- Bearing for a 10 mm drive shaft that tilts as a steering slide carries it sideways.
- Datum: the shaft's axis, at the middle of the slide's thickness.
- The slide is 15 mm thick. Its hole is 13.6 mm across in the middle, 14.2 mm at one face and 14.3 mm toward the other, where a recess 17.8 mm across and 0.8 mm deep lets the 16.3 mm clip dip in as the shaft tilts.
- Across the hole lie two half-round pockets, 4.2 mm wide, whose flat ends are 8.5 mm from the axis. A separate ring closes them.
- The shaft tilts up to 2.6 degrees about the line through the pockets. A step and a clip on it stand 7.7 mm from the middle, one on each side, and push endwise.
- Load: along the line of the pockets, up to 13 N in use and 190 N with a wheel jammed.
- 125 rpm, in water with grit and no grease.
- 20,000 a year.

The shaft tilts about one known line, so the bush only needs two trunnions on that line; a full ball would not fit the hole with enough wall. They are 4 mm across and end 8.4 mm from the axis, 0.1 mm short of the pockets' ends.

The load also runs along that line, so it goes through a trunnion's flat end. In a jam, 190 N on about 10 mm² is 19 MPa, which acetal stands.

The body is 13.2 mm across in the middle and 13 mm at its ends. At 2.6 degrees an end moves 0.34 mm, and the flared hole leaves room for it. The bush is 15 mm long, so step and clip each have 0.2 mm of play.

The bore is 10.25 mm in the middle and opens slightly toward both ends, which serves as draft. The mould parts through the trunnions, so no slide is needed.

The part in OpenSCAD (millimetres):

```openscad
// Rocking bush.

$fn = 96;

PLAY = 0.25;
SHAFT_D = 10;
SLIDE_T = 15;
ROCKER_R = 6.6;
TRUNNION_D = 4;
KEEPER_R = 8.9;

t = SLIDE_T / 2;
r = ROCKER_R;
eye = (SHAFT_D + PLAY) / 2;

module trunnion() {
    rotate_extrude()
        polygon([
            [0, r - 1],
            [TRUNNION_D / 2, r - 1],
            [TRUNNION_D / 2, KEEPER_R - 0.7],
            [TRUNNION_D / 2 - 0.2, KEEPER_R - 0.5],
            [0, KEEPER_R - 0.5]
        ]);
}

module bush() {
    union() {
        rotate_extrude()
            polygon([
                [eye + 0.3, -t],
                [r - 0.1, -t],
                [r, 0],
                [r - 0.1, t],
                [eye + 0.3, t],
                [eye + 0.07, t - 0.5],
                [eye, 0],
                [eye + 0.07, 0.5 - t]
            ]);
        for (s = [-1, 1])
            rotate([90 * s, 0, 0])
                trunnion();
    }
}

bush();
```
